- Fixes an aluminium belt pulley to a plain motor shaft, without play, and lets it come off again.
- Datum: the pulley's inner end. The pulley is 19 mm long; its bore is a cone, 12.1 mm there and 0.1 mm wider for each mm outward.
- Its outer end has three M2.5 threads, 7.5 mm deep, on a 19.5 mm circle at 60°, 180° and 300°.
- The shaft is 9 mm k6 and ends 15 mm into the pulley.
- A lid lies 27.1 mm from the datum.
- Torque 2 N m, reversing, at 6,000 rpm; up to 100 °C.
- 400 a year.

A slit cone needs no keyway and has no play when the torque reverses. I turn it from C45, ream the bore to 9 mm, slit one side by 1 mm and blacken it.

The cone matches the pulley's taper and starts 2 mm inside it. Its 25 mm flange stands 1 mm off the pulley, so the screws always have room to draw. The flange is 3.5 mm thick; with 2.5 mm screw heads it ends 1.1 mm short of the lid.

Three M2.5 screws of class 12.9 at 1 N m pull about 6 kN; class 8.8 would yield at that torque. With an oiled cone that presses radially with 6 / (0.05 + 0.10) = 40 kN. The dry shaft fills 13 of the cone's 18 mm, so it holds roughly 0.12 x 40 kN x 4.5 mm x 13/18 = 16 N m cold. The warm pulley loosens some of that, which a hot test must show.

Two tapped holes in the flange take the same screws to push the cone free.

CAD program (CadQuery, mm):

```python
"""Motor bush."""

import math
import cadquery as cq

PULLEY_L = 19
FLANGE_D = 35
TAPER_D, TAPER, BUSH_GAP, BUSH_FLANGE = 12.1, 0.1, 1, 3.5
BUSH_CIRCLE = 19.5
BUSH_SLIT = 1
SHAFT_END_D = 9


def on_circle(d, angles):
    return [(d / 2 * math.cos(math.radians(a)), d / 2 * math.sin(math.radians(a))) for a in angles]


BUSH_SCREWS = on_circle(BUSH_CIRCLE, (60, 180, 300))
JACKING_THREADS = on_circle(BUSH_CIRCLE, (100, 260))


def taper_at(z):
    return TAPER_D + TAPER * z, z


BUSH_PROFILE = [taper_at(2), taper_at(PULLEY_L + BUSH_GAP), (25, PULLEY_L + BUSH_GAP), (25, PULLEY_L + BUSH_GAP + BUSH_FLANGE)]
bore = SHAFT_END_D

corners = [(bore, BUSH_PROFILE[0][1]), *BUSH_PROFILE, (bore, BUSH_PROFILE[-1][1])]
bush = (
    cq.Workplane("XZ")
    .polyline([(d / 2, z) for d, z in corners])
    .close()
    .revolve(360, (0, 0), (0, 1))
    .cut(cq.Workplane("XY").box(FLANGE_D, BUSH_SLIT, 2 * PULLEY_L, centered=(False, True, False)))
)

# screw holes
bush = bush.faces(">Z").workplane(origin=(0, 0, 0)).pushPoints(BUSH_SCREWS).hole(2.9)
# jacking threads
bush = bush.faces(">Z").workplane(origin=(0, 0, 0)).pushPoints(JACKING_THREADS).hole(2.5)

result = bush
```
